- Cover the valve head on top of a burette, so that users meet a smooth, wipeable cap in place of screws and plate edges.
- Datum: the valve block's underside. The block has two lobes of 21.2 mm radius, 58 mm apart, and a waist 21.5 mm wide.
- A clamp plate ends at 13 mm height, its screw heads at 14.7 mm. Two 9 mm bosses reach 14 mm, placed 12 mm either side of the rear lobe's centre.
- Tube fittings with 6 mm shanks screw into the bosses from above. They widen from 20.5 mm height.
- Below the front lobe is a tube 42 mm in diameter.
- The block's rear end has a 2.2 mm hole, 5.5 mm up and 9 mm deep.
- Finger loads, titrant drips, ethanol wipes. 1,500 a year.

A thin shell that follows the block's figure of eight is work for a mould, and polypropylene shrugs off titrant and ethanol. The outside lobes have a radius of 23.5 mm and the wall is 1.9 mm, which leaves 0.2 to 0.4 mm round the block. Sides lean 0.6° so that the shell draws.

The hood is 22 mm high and hangs 5 mm below the block, so it hides the joint with the tube underneath. Its top is at 17 mm, well below where the fittings widen. Two short posts inside stand on the clamp plate and keep the ceiling about 0.4 mm off the screw heads, so finger pressure goes into the plate.

Holes of 6.6 mm let the fittings' shanks through. The fittings must therefore come out before the hood does. One 2.9 mm thread-forming screw at the back, through a drilled hole, bites into the block and holds it.

CAD program (FreeCAD, mm):

```python
"""Hood, open side down. The origin is on the front lobe's axis at the hood's lower edge, 5 mm below the block's underside.

BLOCK_Z and HOOD_Z are the heights of block and hood in the whole product; only their difference counts here.
"""

import math

import FreeCAD as App
import Part
from FreeCAD import Vector

SPAN = 58
BLOCK_Z = 264
HOOD_Z = 259
BLOCK_H = 11
HOOD_R = 23.5
HOOD_H = 22
WAIST = 45.5
PORT_X = 12
HOOD_SCREW_Z = BLOCK_Z + BLOCK_H / 2


def eight(r, z):
    """Two lobes of radius r over cylinder and valve, with a hollow waist."""
    side = math.sqrt(WAIST**2 - (SPAN / 2) ** 2)
    x, y = side * r / WAIST, SPAN / 2 * r / WAIST
    arcs = [
        ((-x, y), (0, -r), (x, y)),
        ((x, y), (side - WAIST + r, SPAN / 2), (x, SPAN - y)),
        ((x, SPAN - y), (0, SPAN + r), (-x, SPAN - y)),
        ((-x, SPAN - y), (WAIST - r - side, SPAN / 2), (-x, y)),
    ]
    return Part.Wire([Part.Arc(*[Vector(px, py, z) for px, py in arc]).toShape() for arc in arcs])


PORTS = [(-PORT_X, SPAN), (PORT_X, SPAN)]  # suction left, delivery right


def hood_form(inset):
    r, height = HOOD_R - inset, HOOD_H - inset
    top_r = r - height * math.tan(math.radians(0.6))
    return Part.makeLoft([eight(r, 0), eight(top_r, height)], True, True)


drilled = True

hood = hood_form(0)
hood = hood.makeFillet(0.8, [e for e in hood.Edges if e.CenterOfMass.z > HOOD_H - 0.01])
hood = hood.cut(hood_form(1.9))

# it stands on the clamp plate
post_r = 2 - 3 * math.tan(math.radians(1))
posts = [Part.makeCone(post_r, 2, 3, Vector(x, SPAN / 2, 18)) for x in (-6, 6)]
hood = hood.fuse(posts).removeSplitter()

for x, y in PORTS:
    hood = hood.cut(Part.makeCylinder(3.3, HOOD_H - 19, Vector(x, y, 19)))

if drilled:  # a screw at the back holds it
    screw_at = Vector(0, SPAN + HOOD_R, HOOD_SCREW_Z - HOOD_Z)
    hood = hood.cut(Part.makeCylinder(1.6, 3, screw_at, Vector(0, -1, 0)))

result = hood
Part.show(result)
```
